Behind an opening in a guide robot's tail lie its fuses and controls. The cover for it leaves some of them in reach and hides the rest.

- Datum: floor under the drive axle, y to the tail. Opening: 400 × 160 mm, corners of radius 16, centred on x 0, z 280.
- The cover continues the tail's skin, 2.8 mm thick: at z 280 its outside runs through y 406 at x 0, 397 at x ±100 and 346 at x ±199.
- Four M4 threads lie behind the skin, square to it. Their axes cross its outside at x ±173, z 214 and at x ±180, z 346.
- A control panel stands at y 372, all controls at z 280. In reach: main switch, 64 mm square, at x -62; reset button at x 41 and charging socket at x 77, both about 24 mm wide.
- Covered: the brake release at x 0, 24 mm wide, standing out 28 mm when pulled; and the fuses beside the panel.
- 12 a year.

Two deep wells in a curved skin would be hard to draw from sheet, so the hatch is sintered in PA12 and painted white like the tail.

The plate is 2.8 mm thick, follows the skin and leaves a gap of 0.6 mm round its edge. Two windows, 76 × 84 mm, are centred on x ±62. One passes the main switch's plate, the other spans from 24 to 100 mm and so serves both reset button and charging socket.

Each window has a wall 3 mm thick, which runs in to 0.6 mm from the panel. Fingers reach the controls, but not the fuses. Between the two wells 42 mm remain for the brake release. Pulled out, it still clears the inside of the plate by about 3 mm.

A screw head sits badly on a curved skin. Each of the four holes has a flat seat, 9 mm wide and 0.4 mm deep, and a flat pad behind.

CAD program (FreeCAD, mm):

```python
"""Service hatch. Covers the fuses and the brake release; two recesses reach in to the service panel's other controls."""

import math
import FreeCAD as App
import Part
from FreeCAD import Vector

WALL, HULL_WALL = 3, 2.8  # of the shells; the hull is drawn deeper, and thins more
SEAM = 0.6  # gap between neighbouring shells
BOSS_GAP, SPOT_FACE = 0.4, 0.4  # flat seats for a screw in a curved skin: under it, and in its outside
SKIRT_ARCS = ((354, 440), (392, 387))  # the skirt's bow ahead and behind: its distance from the axle, its radius
FLARE_Z, FLARE_SLOPE, FLARE_ROUND = 64, 0.9, 8  # the lip flares out down to this height
FENDER_Z, FENDER_R, FENDER_HALF = 226, 340, 505  # both fenders are one spheroid about a line above the axle
BLEND = (90, 40)  # sharpness of the creases between prow, fenders and lip, ahead and behind
NOSE_ROWS = [(40, 270, 316, 2.2), (160, 285, 352, 2.1), (280, 302, 386, 2.0), (400, 321, 404, 1.8), (520, 322, 378, 1.5)]  # z, half width, length, fullness
TAIL_ROWS = [(40, 270, 362, 2.5), (160, 285, 390, 2.55), (280, 302, 406, 2.6), (400, 321, 410, 2.65), (520, 322, 402, 2.75)]
SERVICE_Z, SERVICE_WINDOW = 280, (76, 84, 12)  # one window for the main switch, one for reset button and charging socket
HATCH = (400, 160, 16)
HATCH_SCREW = (154, 66)
SERVICE_Y = 372
SWITCH_X = -62
CLEAR = {3: 3.4, 4: 4.5, 5: 5.5, 6: 6.6, 8: 9}


def row_at(rows, z):
    """The row at height z, on the smooth curve through all rows."""
    weights = [math.prod((z - b[0]) / (a[0] - b[0]) for b in rows if b is not a) for a in rows]
    return [sum(w * row[k] for w, row in zip(weights, rows)) for k in range(1, len(rows[0]))]


def oval(angle, half, length, full=2):
    """Radius of an oval at an angle from the nose; fullness 2 is an ellipse."""
    a = math.radians(angle)
    return (abs(math.sin(a) / half) ** full + abs(math.cos(a) / length) ** full) ** (-1 / full)


def polar(angle, r, z):
    a = math.radians(angle)
    return Vector(r * math.sin(a), -r * math.cos(a), z)


def ease(t):
    t = min(max(t, 0), 1)
    return t * t * (3 - 2 * t)


def steps(first, last, count):
    return [first + (last - first) * k / count for k in range(count + 1)]


def skirt(angle):
    length, radius = SKIRT_ARCS[abs(angle) > 90]
    a, centre = math.radians(angle), radius - length
    return math.sqrt(radius**2 - (centre * math.sin(a)) ** 2) - centre * abs(math.cos(a))


def hull(angle, z):
    """Point of the hull: prow or tail, fenders and flared lip, blended."""
    body = oval(angle, *row_at(NOSE_ROWS if abs(angle) <= 90 else TAIL_ROWS, z))
    fender = oval(angle, FENDER_HALF, FENDER_R) * math.sqrt(1 - ((z - FENDER_Z) / FENDER_R) ** 2)
    lip = max(skirt(angle) - FLARE_SLOPE * FLARE_ROUND * math.log1p(math.exp((z - FLARE_Z) / FLARE_ROUND)), 1)
    sharp = BLEND[0] + (BLEND[1] - BLEND[0]) * ease((abs(angle) - 90) / 30)
    return polar(angle, (body**sharp + fender**sharp + lip**sharp) ** (1 / sharp), z)


def normal(skin, angle, z):
    return (skin(angle + 0.5, z) - skin(angle - 0.5, z)).cross(skin(angle, z + 1) - skin(angle, z - 1)).normalize()


def under(skin, angle, z, depth):
    """The point at height z that lies so deep under the skin."""
    level = z
    for _ in range(3 if depth else 0):
        level = z + depth * normal(skin, angle, level).z
    point = skin(angle, level) - normal(skin, angle, level) * depth if depth else skin(angle, z)
    return Vector(point.x, point.y, z)


def curve(points):
    spline = Part.BSplineCurve()
    spline.interpolate(Points=points, Parameters=[float(k) for k in range(len(points))])
    return spline.toShape()


def twins(point, out):
    """A place and its outward direction, and the same on the other side of the robot."""
    return [(Vector(side * point.x, point.y, point.z), Vector(side * out.x, out.y, out.z)) for side in (1, -1)]


HATCH_SCREWS = []
for way in (1, -1):
    z = SERVICE_Z + way * HATCH_SCREW[1]
    HATCH_SCREWS += twins(hull(HATCH_SCREW[0], z), normal(hull, HATCH_SCREW[0], z))


def patch(skin, angles, heights, outer, inner):
    """A part of a skin, between two depths under it."""
    sections = []
    for z in heights:
        face, back = ([under(skin, angle, z, depth) for angle in angles] for depth in (outer, inner))
        sections.append(Part.Wire([
            curve(face),
            Part.makeLine(face[-1], back[-1]),
            curve(back[::-1]),
            Part.makeLine(back[0], face[0]),
        ]))
    return Part.makeLoft(sections, True, False, False, 8)


def tail_patch(outer, inner):
    return patch(hull, steps(144, 216, 24), steps(SERVICE_Z - 100, SERVICE_Z + 100, 10), outer, inner)


def rounded_block(x, y, wide, high, corner, depth):
    """A block with rounded corners about the height SERVICE_Z, from y on backwards."""
    box = Part.makeBox(wide, depth, high, Vector(x - wide / 2, y, SERVICE_Z - high / 2))
    return box.makeFillet(corner, [e for e in box.Edges if e.BoundBox.YLength > depth / 2])


def screw_cylinder(screw, radius, start, height):
    """A cylinder on a screw's axis; start is measured outwards from the skin."""
    point, out = screw
    return Part.makeCylinder(radius, height, point + out * start, out)


(wide, high, corner), window, spots = HATCH, SERVICE_WINDOW, (SWITCH_X, -SWITCH_X)

recess_skin = tail_patch(1, 45)
recesses = [
    rounded_block(x, SERVICE_Y + SEAM, window[0] + 2 * WALL, window[1] + 2 * WALL, window[2] + WALL, 50).common(recess_skin)
    for x in spots
]

hatch = rounded_block(0, 300, wide - 2 * SEAM, high - 2 * SEAM, corner - SEAM, 150)
hatch = hatch.common(tail_patch(0, HULL_WALL))
hatch = hatch.fuse(recesses)
hatch = hatch.cut([rounded_block(x, 300, *window, 150) for x in spots])
hatch = hatch.fuse([screw_cylinder(screw, 6, -HULL_WALL - BOSS_GAP, 2) for screw in HATCH_SCREWS])
hatch = hatch.cut([screw_cylinder(screw, 4.5, -SPOT_FACE, 5) for screw in HATCH_SCREWS])
hatch = hatch.cut([screw_cylinder(screw, CLEAR[4] / 2, -SPOT_FACE - 5, 10) for screw in HATCH_SCREWS])

result = hatch.removeSplitter()
Part.show(result)
```
